A telescopic camera column has a middle tube, 163 mm wide and 628 mm high, whose front and back are this part; 200 are needed a year. From the middle of the lower edge, seen from outside, a 15 mm wide profile rail runs up the outside at x −22 from y 0.5 to 560.5, with M3 screws every 40 mm from y 20.5. Its base must lie 6.4 mm outside the part's inner face. On the inside, two carriages sit at x +22, y 444 and 559, with M3 threads 25 by 20 mm. The tube's side bars have M4 threads at x ±72, every 104 mm from y 35 to 555. A cap fits round the tube's top with 0.05 mm of play and has an M4 screw at (0, 621). A 6 by 3 mm switch magnet sits at x 0, at y 39 in front and y 27 behind. The rail takes 500 N sideways from each carriage that runs on it, and each inner carriage gives 300 N.

Two precise surfaces decide this part: the rail's base and the outside that the cap grips. Rolled plate varies more than either allows. The blank is therefore laser-cut from thicker 6061-T6, and its outer face, edges and rail seat are milled in one set-up to 7.94 mm.

The seat is 1.5 mm deep and 16 mm wide for the 15 mm rail. The rail is pushed against the left edge as its screws are tightened, so that edge alone sets its line. Under the seat 6.4 mm remain for the M3 threads.

The side screws are countersunk, and the inner carriages' screws lie in 3.5 mm counterbores, so no screw head stands out where the tube slides past its neighbours.

Both magnet pockets are cut in every piece. Front and back are then the same part, and each uses one pocket. The outer long edges are rounded to 4 mm, and the plate is anodised.

The part in CadQuery (millimetres):

```python
"""Middle face. Front and back are alike; each has a magnet in one of its two pockets."""

import math
import cadquery as cq

CLEARANCE = {3: 3.4, 4: 4.5}  # ISO 273, medium
CAP_HEAD = {3: (5.5, 2.5)}  # ISO 4762: head, key
FLAT_HEAD = 2.24  # ISO 10642: head over thread
PLATE_8 = 7.94
PLATE_10 = 9.53
PLATE_19 = 19.05
PLATE_25 = 25.4
DECK_TOP = 215
FOOT_Z = DECK_TOP + PLATE_19
FOOT_TOP = FOOT_Z + PLATE_25
GUIDE_SEAT = 1.5
FIXED_L = 593
MIDDLE_W, MIDDLE_L = 163, 628
TUBE_R = 4
FACE_SCREW_PITCH = 104
FACE_SCREW_Z = 35
FACE_SCREW_COUNT = 6
BUFFER_H = 20
NUT_PLATE_Z = FOOT_TOP + BUFFER_H
MIDDLE_Z = NUT_PLATE_Z + PLATE_10
FIXED_TOP = FOOT_TOP + FIXED_L
MIDDLE_TOP = MIDDLE_Z + MIDDLE_L
COLLAR_SCREW_Z = 910
GUIDE_X = 22
GUIDE_W = 15
GUIDE_L = 560
GUIDE_PITCH = 40
MIDDLE_GUIDE_DROP = 3
INNER_GUIDE_DROP = 47
CARRIAGE_L = 43
CARRIAGE_HOLES = (25, 20)
CARRIAGE_SPAN = 115
CARRIAGE_SCREW_SINK = 3.5
MAGNET_D = 6
MAGNET_H = 3
LOW_SWITCH_Z = 322
SWITCH_LEAD = 6  # a reed closes 8 from its magnet, so 2 before the buffer


def pair(half, middle=0):
    return (middle - half, middle + half)


def grid(xs, ys):
    return [(x, y) for x in xs for y in ys]


# Lower ends of the rails, measured up the face
middle_guide_y = FIXED_TOP - MIDDLE_GUIDE_DROP - GUIDE_L - MIDDLE_Z
inner_guide_y = MIDDLE_TOP - INNER_GUIDE_DROP - GUIDE_L - MIDDLE_Z

guide_count = math.ceil(GUIDE_L / GUIDE_PITCH)
guide_holes = [
    (-GUIDE_X, middle_guide_y + GUIDE_L / 2 + GUIDE_PITCH * (k - (guide_count - 1) / 2))
    for k in range(guide_count)
]

# Two rows up the face
face_screws = grid(
    pair((MIDDLE_W - PLATE_19) / 2),
    [FACE_SCREW_Z + k * FACE_SCREW_PITCH for k in range(FACE_SCREW_COUNT)],
)

# Two carriages at the top of the inner rail
carriages = pair(CARRIAGE_SPAN / 2, inner_guide_y + GUIDE_L - (CARRIAGE_SPAN + CARRIAGE_L + 1) / 2)
carriage_screws = grid(
    pair(CARRIAGE_HOLES[0] / 2, GUIDE_X),
    [y for carriage in carriages for y in pair(CARRIAGE_HOLES[1] / 2, carriage)],
)

switch_magnets = grid([0], pair(SWITCH_LEAD, LOW_SWITCH_Z - MIDDLE_Z))

# The face lies along Y with its outer face on top, and that face's long edges are rounded.
piece = (
    cq.Workplane("XY")
    .box(MIDDLE_W, MIDDLE_L, PLATE_8, centered=(True, False, False))
    .edges("|Y and >Z")
    .fillet(TUBE_R)
)

# Faced to thickness together with its rail seat: the guides' gauge and the collar's fit leave no room for the scatter of rolled plate.
# The seat's side toward -X is the rail's reference edge.
piece = (
    piece.faces(">Z")
    .workplane(origin=(0, 0, 0))
    .pushPoints([(0.5 - GUIDE_X, middle_guide_y + GUIDE_L / 2)])
    .slot2D(GUIDE_L + GUIDE_W + 1, GUIDE_W + 1, 90)
    .cutBlind(-GUIDE_SEAT)
)

result = (
    piece.faces(">Z")
    .workplane(origin=(0, 0, 0))
    .pushPoints(guide_holes)
    .hole(3)
    .pushPoints(face_screws)
    .cskHole(CLEARANCE[4], FLAT_HEAD * 4, 90)
    .pushPoints(carriage_screws)
    .cboreHole(CLEARANCE[3], CAP_HEAD[3][0] + 1, CARRIAGE_SCREW_SINK)
    .pushPoints([(0, COLLAR_SCREW_Z - MIDDLE_Z)])
    .hole(4)
    .pushPoints(switch_magnets)
    .hole(MAGNET_D + 0.1, MAGNET_H)
)
```
